The rotor of a four-pole induction motor in a router spindle needs a core that carries the magnetic field and holds the copper cage at up to 26,000 rpm, with good power still at high speed. It runs inside a stator of 76 mm bore and 125 mm length, at 0.4 mm of air gap, and sits on a steel sleeve of 52.06 mm. Twenty-eight round copper bars, 4.5 mm thick, lie on a 68.6 mm circle and must be spread tight from outside once they are in place; 300 cores are needed a year.

A changing field would drive currents through solid iron, so the core is a stack of 0.35 mm sheets. At 125 mm long it has 357 of them, or 107,000 a year, which justifies a stamping tool. The sheets interlock, and the outside is ground to 75.2 mm for an even air gap.

The bar holes are 4.6 mm, so the bars slide in with 0.1 mm of play. A 1.5 mm slit opens each hole to the surface. It lets a tool reach the bar, and it breaks the thin bridge through which field would leak past the bar and cost power at high speed. The lips beside it still hold the bar in.

Six millimetres of solid ring remain under the holes and carry teeth and bars. At top speed the stress is 7,850 × 2,723² × (0.0376³ − 0.026³) / (3 × 0.006) = 115 MPa. That widens the 52 mm bore by about 0.03 mm, half of the 0.06 mm shrink fit.

CAD program (build123d, mm):

```python
"""Rotor core."""

from build123d import *

STATOR_BORE = 76
CORE_L = 125
AIR_GAP = 0.4
ROTOR_D = STATOR_BORE - 2 * AIR_GAP
ROTOR_BORE = 52
BARS = 28
BAR_HOLE = 4.6
BAR_R = 34.3
SLIT = 1.5
stock = 0

with BuildPart() as core:
    with BuildSketch():
        Circle(ROTOR_D / 2 + stock)
        Circle(ROTOR_BORE / 2 - stock, mode=Mode.SUBTRACT)
        with PolarLocations(BAR_R, BARS):
            Circle(BAR_HOLE / 2, mode=Mode.SUBTRACT)
            Rectangle(BAR_HOLE, SLIT, align=(Align.MIN, Align.CENTER), mode=Mode.SUBTRACT)
    extrude(amount=CORE_L)

result = core.part
```
